Two small fans draw air through the thin front wall of a drone's electronics bay. The wall is 1.5 mm laminate, too thin to hold a screw, so each fan needs a mount on its inner face.

From the centre of the wall's 36 mm air opening:
- the fan is 40 × 40 × 10 mm, 14 g, with 3.4 mm holes on a 32 mm square;
- a deck lies 21 mm below, and the roof's seal 27 mm above;
- at one fan, a computer stands 31.5 mm behind the wall and reaches 7 mm above the centre, so a screwdriver can come in only over the top of it.

The mount must not throttle the opening or let air slip round the fan. The fan must be replaceable from inside. Flight load is 2.7 g. Make 80 a year.

The load is 0.014 × 2.7 × 9.81 = 0.4 N, so access and air decide the shape, not strength. A square printed ring in PA12 does the job. It is bonded to the wall and stays there when the fan is changed.

It copies the fan's 40 mm outline, which leaves 1 mm over the deck, and its 36 mm bore matches the opening. The closed ring leads all the air through the fan. At the middle of each side it is 2 mm thick.

One fan's lower two holes lie behind the computer, so only the upper two get pilot holes, 2.3 mm for 2.9 mm tapping screws. The frame is 7 mm thick: a 16 mm screw through the 10 mm fan bites 6 mm and stops short of the wall.

The model, in FreeCAD:

```python
"""Fan frame."""

import FreeCAD as App
import Part
from FreeCAD import Vector

TAPPING_PILOT = {2.2: 1.8, 2.9: 2.3}
SIDES = (1, -1)
FAN = 40
FAN_PITCH = 32
FAN_WAY_D = 36
FAN_FRAME_T = 7


def grid_points(width, length):
    return [(x * width / 2, y * length / 2) for y in SIDES for x in SIDES]


FAN_HOLES = grid_points(FAN_PITCH, FAN_PITCH)  # the upper two are used: a driver reaches them over the computer

frame = Part.makeBox(FAN, FAN, FAN_FRAME_T, Vector(-FAN / 2, -FAN / 2, 0))
frame = frame.makeFillet(3, [e for e in frame.Edges if e.BoundBox.ZLength > FAN_FRAME_T / 2])
frame = frame.cut(Part.makeCylinder(FAN_WAY_D / 2, FAN_FRAME_T))
for x, y in FAN_HOLES[:2]:
    frame = frame.cut(Part.makeCylinder(TAPPING_PILOT[2.9] / 2, FAN_FRAME_T, Vector(x, y, 0)))

result = frame
Part.show(result)
```
